- Lines the finger opening of the carrying handle on a window cleaning robot, where the hand pulls with up to 100 N, away from the glass.
- Datum: middle of the finger opening at z 0 on the deck; x along the handle.
- The handle's opening is 103 long at the deck, its ends lean in 10 degrees, and its top is at z 22.5 with R13.5 corners.
- The handle is a hollow shell with 2 mm walls. Outside it is 34 wide at the deck, and each side leans in 5 degrees. It is 29 high and open below, and is lowered over the liner.
- Inside the shell, cross ribs at x -28, 0 and 28 end at z 22.8.
- Four fingers need at least 80 x 16 clear.
- Wet hands, outdoor use; 30,000 a year.

Fingers would otherwise bear on the raw edges of two 2 mm walls. This ABS band bridges them, 4.2 mm thick at the top and 3.5 mm at the feet. It leaves 96 mm at the deck and 18.3 mm of height, about 89.5 mm wide at the top. The edges toward the fingers are rounded to 2.7 mm.

The draft leaves the band's top about 0.14 mm short of the handle's walls. A pull closes that gap and presses the band up against them. If it then bends 0.16 mm, its middle also meets the cross ribs.

Nothing in a plain opening stops a band from sliding out sideways. Two tongues at x ±20 therefore rise 2 mm above it and fit between the shell's walls, with about 0.05 mm to spare at each side.

It is injection moulded, parted down the middle of its width, with 0.6 degrees of draft each way. The gate sits on a tongue, where the handle hides it.

CAD program (CadQuery, mm):

```python
"""Handle liner. The deck, z 0 in the brief, is at z 61 here."""

import math
import cadquery as cq

tan = lambda angle: math.tan(math.radians(angle))
WALL = 2
FINE_DRAFT = 0.6
WIDTH = 212
DECK_Z = 61
HANDLE_TOP = 90
HANDLE_W, HANDLE_DRAFT = 34, 5
ARCH_LEAN, NOTCH_L, NOTCH_Z, NOTCH_R, GRIP_L, GRIP_Z, GRIP_R = 10, 103, 83.5, 13.5, 96, 79.3, 11
TONGUE_X = 20
TONGUE_TOP = 85.5
FRONT = "XZ"  # its normal points to -y


def arch(length, top, radius):
    """The outline of the finger opening, or of the seam round it."""
    lean = (top - DECK_Z) * tan(ARCH_LEAN)
    points = [(-length / 2, DECK_Z), (length / 2, DECK_Z), (length / 2 - lean, top), (lean - length / 2, top)]
    return cq.Sketch().polygon(points + points[:1]).vertices(">Y").fillet(radius).reset()


def handle_section():
    half, height = HANDLE_W / 2, HANDLE_TOP + 1 - DECK_Z
    lean = height * tan(HANDLE_DRAFT)
    return (
        cq.Workplane("YZ")
        .polyline([(-half, DECK_Z), (half, DECK_Z), (half - lean, DECK_Z + height), (lean - half, DECK_Z + height)])
        .close()
    )


def inside(edge):
    p = edge.positionAt(0.5)
    return DECK_Z + 1 < p.z < GRIP_Z + 0.5 and abs(p.x) + (p.z - DECK_Z) * tan(ARCH_LEAN) < GRIP_L / 2 + 1


band = arch(NOTCH_L, NOTCH_Z, NOTCH_R).face(arch(GRIP_L, GRIP_Z, GRIP_R), mode="s")
liner = (
    cq.Workplane(FRONT)
    .placeSketch(band)
    .extrude(HANDLE_W / 2 + 1, taper=FINE_DRAFT)
    .intersect(handle_section().extrude(WIDTH / 2, both=True))
)
liner = liner.faces("<Y").edges().filter(inside).fillet(2.7)

# Tongues between the handle's side walls
reach = HANDLE_W / 2 - WALL - (TONGUE_TOP - DECK_Z) * tan(HANDLE_DRAFT) - 0.05
tongues = (
    cq.Workplane(FRONT)
    .pushPoints([(-TONGUE_X, TONGUE_TOP - 1.5), (TONGUE_X, TONGUE_TOP - 1.5)])
    .rect(2.4, 3)
    .extrude(reach, taper=FINE_DRAFT)
)

result = liner.union(tongues).mirror(FRONT, union=True)
```
